A technician's thumb presses and turns this piece at the top of a pipette. Datum: the upper edge of the bright tube below it, on the axis.

- Rod: stainless hexagon, 4 mm across flats, ending 4.8 mm above the datum in a round face 3.8 mm across, chamfered at 45°, with a 1.6 mm cross hole at 3.0 mm for a 1.5 x 12 mm pin. It must not pull out or rattle.
- Tube: 15 mm outside; bore 13.2 mm for 12 mm down; inner groove 14.1 mm across, from 8.6 to 10.6 mm down. It snaps on without tools.
- Silicone cap: 18 mm across, seated 2 mm above the datum; its pocket is 14.4 mm across and 3.8 mm deep, with eight ridges.
- Load: 50 N straight down; about 30 N mm of turning.
- Steam at 121 °C, 70% ethanol.
- Yearly need: 50,000.

The thumb's 50 N should go straight into the rod and not through a pin. The rod's end therefore bears on a roof 1 mm thick, which shears round the rod's 3.8 mm face at only 50 / (11.9 x 1) = 4.2 MPa. The pin only keeps the button on, in a 1.46 mm hole that grips it.

The hexagon socket has mould draft: 4.29 mm at its mouth, 3.96 mm at its end. It grips the rod's last 2 mm, which takes out the rattle, and still slips on easily.

A plug 11 mm long enters the tube. Two fingers between slits carry barbs that spring in 0.4 mm and open into the groove. A ring-shaped hollow parts the plug from the hub, so the walls stay thin and don't sink, and a web across it carries the pin. On top, a 15 mm boss with eight grooves stretches the cap by 4% and turns with it.

I mould it in PEI, which keeps its stiffness in steam; slides form barbs and cross hole.

The model, in build123d:

```python
"""Button."""

from build123d import *

DRAFT = 0.6
ROD_AF = 4
PIN_D, PRESS = 1.5, 0.04  # dowels, and the interference of steel in plastics
SLEEVE_D = 15
SEAT_D = 13.2
PLUG_L = 11
CATCH_Z = 8.6
CAP_D = 18
HEAD_H = 2
BOSS_D = 15
BOSS_H = 3.8
ROOF_T = 1
CROSS_Z = HEAD_H + 1


def turned(*points, axis=Axis.Z, mode=Mode.ADD):
    """Revolves (radius, height) points into the piece that is being built."""
    with BuildSketch(Plane.XZ if axis == Axis.Z else Plane.XY) as profile:
        Polygon(*points, align=None)
    return revolve(profile.sketch, axis, mode=mode)


def hexagon(across_flats):
    return RegularPolygon(across_flats / 2, 6, major_radius=False)


def cross_hole(diameter, z, x=0):
    with Locations(Plane.XZ * Pos(x, z)):
        Cylinder(diameter / 2, 2 * CAP_D, mode=Mode.SUBTRACT)


def splined(diameter):
    with BuildSketch() as outline:
        Circle(diameter / 2)
        with PolarLocations(diameter / 2, 8):
            Circle(0.7, mode=Mode.SUBTRACT)
    return outline.sketch


plug, top, barb = SEAT_D / 2, HEAD_H + BOSS_H, -CATCH_Z - 0.15
with BuildPart() as button:
    turned((0, -PLUG_L), (plug - 0.15, -PLUG_L), (plug + PRESS, -3), (plug + PRESS, 0), (SLEEVE_D / 2 + 0.1, 0),
           (CAP_D / 2 - 0.1, HEAD_H - 0.6), (CAP_D / 2 - 0.1, HEAD_H), (0, HEAD_H))
    extrude(splined(BOSS_D).moved(Pos(0, 0, HEAD_H)), BOSS_H, taper=1)
    with BuildPart():  # barbs for the sleeve, each on a finger between two slits
        turned((plug - 0.5, barb), (plug + 0.4, barb), (plug + 0.4, barb - 0.5), (plug - 0.2, barb - 1.7), (plug - 0.5, barb - 1.7))
        Box(CAP_D, 4, 3 * PLUG_L, mode=Mode.INTERSECT)
    with BuildSketch(Plane.XY.offset(-PLUG_L)):
        with GridLocations(2 * plug, 4.6, 2, 2):
            Rectangle(4.4, 1.3)
    extrude(amount=PLUG_L - 1, taper=DRAFT, mode=Mode.SUBTRACT)
    turned((3.5, -PLUG_L), (5.4, -PLUG_L), (5.25, top - 2), (3.65, top - 2), mode=Mode.SUBTRACT)
    with BuildSketch(Plane.XY.offset(1)):  # a web carries the cross pin
        Rectangle(3.4, 12)
    extrude(amount=top - 2, taper=-1)
    with BuildSketch(Plane.XY.offset(-PLUG_L)):  # the socket grips the rod's end, which bears on its roof
        hexagon(ROD_AF + 0.29)
    extrude(amount=PLUG_L + top - ROOF_T, taper=DRAFT, mode=Mode.SUBTRACT)
    cross_hole(PIN_D - PRESS, CROSS_Z)

result = button.part
```
